How do we let an adjuster nut push a linkage bar through a slotted plate? That's this piece, ten a year, for the thigh of a powered leg.

Take the nut's flat face as zero. The nut is brass, with an M5 thread 8 mm deep on the axis. Going outward, a plate with a curved slot 8.6 mm wide fills 0.2 to 6.2 mm. The bar is 3 mm thick with an 8 mm hole. On one side of the leg it lies at 6.4–9.4 mm, on the other at 9.6–12.6 mm; one design should serve both. The bar must turn freely on the piece and can't be allowed to slip off.

The side force is up to 210 N. A belt runs past at 20.7 mm, so everything, screw heads included, must end before 20 mm. Adjustment is by hand, a few times a day.

I make it a headed sleeve, clamped to the nut by an M5 × 20 cap screw. The shank is 12.8 mm long, so even the outer bar keeps 0.2 mm of play when the screw is tight. It is 7.96 mm in diameter: a running fit in the bar, and 0.3 mm clear of the slot on each side.

The 13 mm head holds the bar on. It is only 2 mm thick, because the screw's 5 mm head comes on top and ends at 19.8 mm. The screw still has 5.2 mm of thread in the brass.

With the outer bar the force acts 11.1 mm from the nut: 210 × 11.1 = 2,330 N mm. Around the 5.2 mm bore the section modulus is about 40 mm³, so the stress is 58 MPa, easy for C45. About 1.6 kN of preload keeps the foot from lifting, which an M5 screw gives readily. It is turned from bar in two chuckings.

The part in CadQuery (millimetres):

```python
"""Guide pin. The nut's flat face lies at z = -1.8, and outward is toward -z, so the head is at the bottom."""

import cadquery as cq

COVER_Z = -2
COVER_T = 6
BAR_T = 3
BAR_PLAY = 0.2

BAR_ZS = [COVER_Z - COVER_T - k * (BAR_T + BAR_PLAY) for k in (1, 2)]  # outer faces of the two layers of bars
KEEPER_Z = BAR_ZS[1] - BAR_PLAY
NUT_BASE = COVER_Z + 0.2

pin = (
    cq.Workplane("XY", origin=(0, 0, KEEPER_Z - 2))
    .circle(13 / 2)
    .extrude(2)
    .edges(">Z")
    .chamfer(0.3)
    .faces(">Z")
    .workplane()
    .circle(7.96 / 2)
    .extrude(NUT_BASE - KEEPER_Z)
    .faces(">Z")
    .workplane()
    .hole(5.2)
    .faces("<Z or >Z")
    .edges()
    .chamfer(0.3)
)

result = pin
```
